Each of a sack gripper's two jaws is a row of hooks on a turning bar, and this is the bar. It turns between two flanged bushes whose faces are 592 mm apart, on shoulder screws with M10 threads 16 mm long. From its middle, nine hooks of 10 mm rod stand square to it, 66 mm apart; the top 17.5 mm of each is threaded M10 and ends 19 mm above the turning axis, under a nut. A 10 mm thick lever with a 20.4 mm square hole sits at x = -99 mm and brings up to 71 N m. In a stop, the row carries 490 N down and 490 N sideways, 87 mm below the axis; the lever's cylinder then adds 0.95 kN sideways, the same way. We need 400 a year, for damp and dusty stores.

The lever's square hole decides the section: 20 mm square bar carries the torque with no key or weld. I saw it from stainless 304, and all else is drilling and tapping in a jig.

The length is 591.2 mm, which leaves 0.8 mm of end play between the bushes. Both ends are tapped M10, 18 mm deep, for the shoulder screws.

A hook's thread would be its weakest place if it stood at the bar's lower face, where the hook bends. So each hole is reamed 10 mm for the lower 13 mm, where the plain shank bears, and tapped only in the upper 7; the nut locks it.

The bar is weakest at the hook hole at x = -66, beside the lever. The cylinder's push bends it there with 0.95 kN × 197 × 362 / 592 = 114 N m, the hooks with 35 N m sideways and 35 downward. With the hole cut out, that makes 128 + 52 = 180 MPa, not far under the 205 or so at which 304 yields.

The model, in FreeCAD:

```python
"""Jaw shaft."""

import FreeCAD as App
import Part
from FreeCAD import Vector

FRAME = (620, 312, 8)
JAW_BAR = 20
JAW_PIN = 12
CORNER = (60, 130, 12)
JAW_SCREW = (10, 16, 16, 18, 9)  # ISO 7379: thread, its length, the shoulder's length, the head's diameter and height
JAW_BUSH = (JAW_PIN, 16, 24, 2)  # bore, outside, flange, flange's thickness
JAW_LENGTH = FRAME[0] - 2 * (CORNER[2] + JAW_BUSH[3]) - 0.8
TINE_D = 10
TINE_COUNT = 9
TINE_PITCH = 66

TINE_HOLES = [
    Part.makeCylinder(TINE_D / 2, JAW_BAR + 2, Vector((k - TINE_COUNT // 2) * TINE_PITCH, 0, -JAW_BAR / 2 - 1))
    for k in range(TINE_COUNT)
]
JAW_ENDS = [
    Part.makeCylinder(JAW_SCREW[0] / 2, JAW_SCREW[1] + 2, Vector(k * JAW_LENGTH / 2, 0, 0), Vector(-k, 0, 0))
    for k in (1, -1)
]

shaft = Part.makeBox(JAW_LENGTH, JAW_BAR, JAW_BAR, Vector(-JAW_LENGTH / 2, -JAW_BAR / 2, -JAW_BAR / 2))
shaft = shaft.makeFillet(1, [e for e in shaft.Edges if e.Length > JAW_BAR + 1])
shaft = shaft.cut(TINE_HOLES + JAW_ENDS)

result = shaft
Part.show(result)
```
